Powder leaves a food blender through a vertical tube, 254 mm outside and 248 mm inside, and this piece closes the tube's lower end to hands while letting the batch through. The moving blade's underside is 116.4 mm above the tube's end, and ISO 13857 asks for 120 mm from the guard's outer face to the blade if the openings are squares of up to 30 mm. Up to 1.6 m³ must run out in 5 minutes, powder that bridges may press down with 0.8 m × 800 kg/m³ × 9.81 = 6.3 kPa, customers clamp a 254 mm sleeve on the tube and it must not slip off the end, and 30 pieces are needed a year.

Larger openings let powder through more easily, so the squares have the full 30 mm that the distance allows. The bars between them are 5 mm wide, and about 73% of the tube's bore stays open. At 1,600 / 300 = 5.3 litres a second, the powder passes at only 0.15 m/s.

The plate's thickness counts toward the safety distance. At 5 mm, the outer face is 121.4 mm from the blade; 3 mm plate would leave 119.4 mm, which is too little.

The longest bars span about 246 mm. If the bars of one direction carried everything, each would bear 0.0063 × 35 × 246 = 54 N and see about 80 MPa, well under the 205 MPa at which 304 yields.

The disc is 262 mm across, so a rim stands 4 mm out from the tube and keeps the clamped sleeve from slipping off.

All openings are laser-cut from one flat stainless plate, with 3 mm radii in the squares' corners.

The part in build123d (millimetres):

```python
"""Outlet grid. The face at z = 0 is welded to the tube's end, and z points down, out of the tube."""

from build123d import *

UP = (Align.CENTER, Align.CENTER, Align.MIN)
CUT = Mode.SUBTRACT
SHEET = 3  # the tube's wall
SPOUT_D = 254
OUTLET_R = SPOUT_D / 2 - SHEET
OUTLET_T = 5
MESH = 30
MESH_PITCH = 35
MESH_ROWS = 7
BEAD = 4  # the grid's rim, behind which a common 10 in discharge sleeve is clamped

with BuildPart() as p:
    Cylinder(SPOUT_D / 2 + BEAD, OUTLET_T, align=UP)
    with BuildSketch():
        with GridLocations(MESH_PITCH, MESH_PITCH, MESH_ROWS, MESH_ROWS):
            RectangleRounded(MESH, MESH, 3)
        Circle(OUTLET_R, mode=Mode.INTERSECT)
    extrude(amount=OUTLET_T, mode=CUT)

result = p.part
```
